Wires leave a robot joint through its hollow shaft and twist as the joint turns up to 190° each way. Just behind the shaft they need a fixed point, so that the twist stays inside the joint.

- It sits on two posts with M2.5 threads, 30 mm apart, with level tops.
- It holds a bundle of 6 to 12 mm with one cable tie, about 6 mm outward from the line through the posts. The bundle runs outward, square to that line.
- The tie must not slip off when the bundle pulls outward.
- The bundle lies on a strip of wear tape.
- The load is only the twist and weight of the wires.
- Indoors, inside a sealed housing.
- 6,000 a year, the same piece for four joints.

Everything asked for lies in one plane, so this is a flat blank without a bend. At 6,000 a year a compound die pays, and it cuts outline and holes in one stroke. Galvanised sheet of 1.52 mm is ample for the load of a few wires.

The body is a bar of 38 x 8 mm with two 2.9 mm holes, 30 mm apart. From its middle a tongue sticks out for the tie. Its neck is 5 mm wide and 5 mm long, and ends in a 9 mm wide head. The head stands 2 mm past the neck on each side, which keeps the tie on when the bundle pulls outward.

The plate is symmetrical about the tongue, so it can't be fitted the wrong way up.

The part in build123d (millimetres):

```python
"""Tie plate."""

from build123d import *

CLEAR = {2.5: 2.9, 3: 3.4, 4: 4.5, 5: 5.5, 6: 6.6, 8: 9, 10: 11, 12: 13.5, 16: 18}
SHEET = 1.52
ENCODER_BOARD = (38, 19, 6, 15, -3.3)  # sizes of a circuit board on posts of the same pitch; the plate uses only the fourth, half that pitch
TONGUE = 5
TONGUE_HEAD = 9
PLATE_TIE = 6
UP = (Align.CENTER, Align.CENTER, Align.MIN)


def holes(points, d, start, end, plane=Plane.XY):
    """Drills the part in hand from one level of the plane to another."""
    with Locations(plane.offset(min(start, end))), Locations(*points):
        Cylinder(d / 2, abs(end - start), align=UP, mode=Mode.SUBTRACT)


def tie_plate_outline():
    reach, end = ENCODER_BOARD[3] + 4, PLATE_TIE + 3
    half = [(-4, -reach), (2, -reach), (4, 2 - reach), (4, -TONGUE / 2), (end, -TONGUE / 2), (end, -TONGUE_HEAD / 2), (end + 2.5, -TONGUE_HEAD / 2)]
    return half + [(x, -y) for x, y in reversed(half)]


with BuildPart() as plate:
    with BuildSketch():
        Polygon(*tie_plate_outline(), align=None)
    extrude(amount=SHEET)
    holes([(0, -ENCODER_BOARD[3]), (0, ENCODER_BOARD[3])], CLEAR[2.5], 0, SHEET)

result = plate.part
```
